- Keeps a long captive nut upright in a heatsink frame, so that it finds its stud. The nut may lean 3.5° at most.
- Frame: aluminium, 3.5 mm thick, nickel-plated, with a 7.4 mm hole whose axis is 4.5 mm from the frame's side edge.
- Nut: 5.7 mm shank, turns and slides in the bush. Its head, with an 8.6 mm washer, seats on the fin side. Its end, flared to 7 mm, stops on the other side and must not stand on the frame's soft edge.
- A plastic hook passes 4.2 mm from the axis, just under the frame on the fin side.
- Soldered in place at 160 to 180 °C.
- 100,000 a year, two per heatsink.

Lean is play divided by guide length. A 6 mm bore gives the 5.7 mm shank 0.3 mm of play to find its stud. In the frame's 3.5 mm alone the nut would lean 4.9°. A collar 2.7 mm high on the fin side brings the guide to 6.2 mm, and the lean to 2.8°.

A 7.3 mm spigot fills the frame's hole and ends flush with its far face, so the flared end lands on the bush. The 8.2 mm collar gives a 0.4 mm shoulder that sets the depth. It can't be much larger, because the hook passes 0.1 mm from it.

Free-cutting brass C360 turns quickly, and the nut slides well in it. Spigot, shoulder and bore are cut in one chucking, so they share an axis. A 0.2 mm chamfer leads the spigot into its hole. Nickel plating takes the solder.

CAD program (FreeCAD, mm):

```python
"""Guide bush."""

import FreeCAD as App
import Part
from FreeCAD import Vector

FRAME_T = 3.5
NUT_HOLE = 6
BUSH_D, BUSH_H, SPIGOT_D, BUSH_CHAMFER = 8.2, 2.7, 7.3, 0.2  # keeps a long corner nut upright

bush = Part.makeCylinder(BUSH_D / 2, BUSH_H, Vector(0, 0, -BUSH_H))

# spigot, soldered into the frame
spigot = Part.makeCylinder(SPIGOT_D / 2, FRAME_T)
top_edges = [e for e in spigot.Edges if e.BoundBox.ZMin > FRAME_T / 2]
spigot = spigot.makeChamfer(BUSH_CHAMFER, top_edges)

hole = Part.makeCylinder(NUT_HOLE / 2, BUSH_H + FRAME_T + 2, Vector(0, 0, -BUSH_H - 1))

result = bush.fuse(spigot).cut(hole).removeSplitter()
Part.show(result)
```
